- Job: front half of the housing round a robot's gas spring. It guides a piston and carries the gland through which the piston rod leaves.
- Datum: front face of the rear half, forward positive, in mm.
- Rear half: socket 121 across and 24.5 deep, end face 146 across. The joint is permanent.
- Gas spring: 110 across, reaching to +24.
- Piston: 111.8 across, 22 thick, sweeping from +34 to +183.
- Gland: thread M116 × 2, 18 long, from +188 to +206, with a collar 128 across that seats at +206.
- Loads: no gas pressure and no thrust, only the weight of the unit and the rod's side load, under 500 N.
- Surroundings: dust and splashes outside, a film of oil inside.
- Quantity: 200 a year.

A piston that slides along 150 mm of bore needs a smooth, straight tube, and at this quantity that is cheaper bought than made. Honed S355 cylinder tube with a 112 mm bore is turned outside and at the ends only. It gives the piston 0.1 mm of clearance all round and clears the spring by 1 mm.

The outside is 128 mm, flush with the gland's collar. That leaves an 8 mm wall along the barrel and 6 mm behind the gland's thread, enough where only weight and side load act.

At the rear the tube is turned down to a 24 mm long spigot, 0.04 mm under its socket. It centres the barrel before welding, and the 128 mm shoulder sets its length. S355 needs no special care for that weld.

At the front the thread ends in a 5 mm relief, 117 mm across, so that the threading tool can run out and the gland's collar seats fully.

The part in FreeCAD (millimetres):

```python
"""Balancer barrel. z points forward, and the brief's datum, the front face of the rear half, lies at z = 296."""

import FreeCAD as App
import Part
from FreeCAD import Vector

PLAY = 0.04
CYLINDER_BORE = 112
SLEEVE_END = 296
BARREL_END = 502
BARREL_SPIGOT = (121, 24)
GLAND_THREAD = (116, 2, 18)

BARREL_START = SLEEVE_END - BARREL_SPIGOT[1]
EDGE = 1  # the chamfer on each corner

bore = CYLINDER_BORE / 2
thread = GLAND_THREAD[0] / 2
groove = (GLAND_THREAD[0] + 1) / 2
groove_end = BARREL_END - GLAND_THREAD[2]
groove_start = groove_end - 5
spigot = (BARREL_SPIGOT[0] - PLAY) / 2
outside = 128 / 2

# (radius, z) up the inside and back down the outside
points = [
    (bore + EDGE, BARREL_START),
    (bore, BARREL_START + EDGE),
    (bore, groove_start - EDGE),
    (bore + EDGE, groove_start),
    (groove, groove_start),
    (groove, groove_end),
    (thread, groove_end),
    (thread, BARREL_END - EDGE),
    (thread + EDGE, BARREL_END),
    (outside - EDGE, BARREL_END),
    (outside, BARREL_END - EDGE),
    (outside, SLEEVE_END + EDGE),
    (outside - EDGE, SLEEVE_END),
    (spigot, SLEEVE_END),
    (spigot, BARREL_START + EDGE),
    (spigot - EDGE, BARREL_START),
]

section = Part.Face(Part.makePolygon([Vector(r, 0, z) for r, z in points + points[:1]]))

result = section.revolve(Vector(0, 0, 0), Vector(0, 0, 1), 360)
Part.show(result)
```
